Job: fill the empty half round a drone arm's root, so that a screwed collar can grip the arm all round.

The arm is a 40 mm carbon tube. Measure from its inner end. Opposite you, a metal cradle holds the tube from one side and stops 0.4 to 1.2 mm short of the centre plane. The collar slides and turns over both of you. Its thread crests leave a 50.0 mm bore. From 31 to 40.5 mm its bore narrows from 49.2 to 45.9 mm, 10° a side, and this cone does the gripping.

Your part stays on the tube when the arm folds. Threaded M3 holes wait under the tube wall at 8 and 22 mm, 40° either side of the middle of your half. At full lift the rotor pulls 210 N, 705 mm out. It gets wet with spray. 12,000 a year.

This is a half shell squeezed between tube and collar. I mould it in 30 % glass-filled nylon, which is stiff enough to pass the grip on and does not corrode against carbon.

The inside fits the 40 mm tube. The outside is 49.6 mm across, which leaves 0.2 mm under the collar's thread crests, so the collar runs freely until its cone arrives. From 30 to 39 mm the sleeve tapers at the same 10°, and there the collar wedges it onto the tube.

The sleeve stops 0.6 mm short of the centre plane. With the cradle's own setback that leaves at least 1 mm between the halves. If they met, the cone would close on them and not on the tube.

Four countersunk M3 screws hold it. The heads sit 0.35 mm under the surface, clear of the collar, with about 2.7 mm of the 4.8 mm wall left beneath. The shell is moulded open side down, and the holes are drilled afterwards.

The part in FreeCAD (millimetres):

```python
"""Arm sleeve. x runs outward along the arm, with the tube's inner end at x = 14; the middle of the sleeve faces +y."""

import math
import FreeCAD as App
import Part
from FreeCAD import Vector

ARM_D = 40
TUBE_START = 14
LOCK_D = 52
LOCK_DEPTH = 1.2
CONE_FROM, CONE_TO, CONE_ANGLE = 44, 53, 10  # the collar wedges cradle and sleeve onto the tube


def tan(degrees):
    return math.tan(math.radians(degrees))


SLEEVE_R = LOCK_D / 2 - LOCK_DEPTH  # the arm end's half sleeve passes under the collar's thread
CONE_TIP_R = SLEEVE_R - (CONE_TO - CONE_FROM) * tan(CONE_ANGLE)
KEYS = [(x, angle) for x in (22, 36) for angle in (-40, 40)]  # screws through sleeve and tube: x, and degrees from the middle of the sleeve
KEY_HOLE = 3.2
KEY_HEAD = 6.72
KEY_SUNK = 0.35


def key_place(x, angle):
    """On the sleeve's outside, with z pointing out of it."""
    turn = App.Placement(Vector(0, 0, 0), App.Rotation(Vector(1, 0, 0), angle))
    return turn * App.Placement(Vector(x, SLEEVE_R, 0), App.Rotation(Vector(1, 0, 0), -90))


SLEEVE_SPLIT = 0.6


def key_seats():
    head = KEY_HEAD / 2
    neck = KEY_HOLE / 2 - head - KEY_SUNK
    hole = Part.makeCylinder(KEY_HOLE / 2, neck + 7, Vector(0, 0, -7))
    sink = Part.makeCone(KEY_HOLE / 2, head + KEY_SUNK + 1, 1 - neck, Vector(0, 0, neck))
    seat = hole.fuse(sink)
    return [seat.transformed(key_place(*key).toMatrix()) for key in KEYS]


def sleeve_moulding():
    """Fills the collar opposite the cradle, and ends in the other half of the cone."""
    profile = [(ARM_D / 2, TUBE_START), (SLEEVE_R, TUBE_START + 0.1), (SLEEVE_R, CONE_FROM), (CONE_TIP_R, CONE_TO), (ARM_D / 2, CONE_TO)]
    points = [Vector(x, 0, -r) for r, x in profile]
    face = Part.Face(Part.makePolygon(points + points[:1]))
    half = face.revolve(Vector(0, 0, 0), Vector(1, 0, 0), 180)  # the +y half
    keep = Part.makeBox(CONE_TO - TUBE_START + 2, LOCK_D, 2 * LOCK_D, Vector(TUBE_START - 1, SLEEVE_SPLIT, -LOCK_D))
    return half.common(keep)


def make_arm_sleeve():
    return sleeve_moulding().cut(key_seats())


result = make_arm_sleeve()
Part.show(result)
```
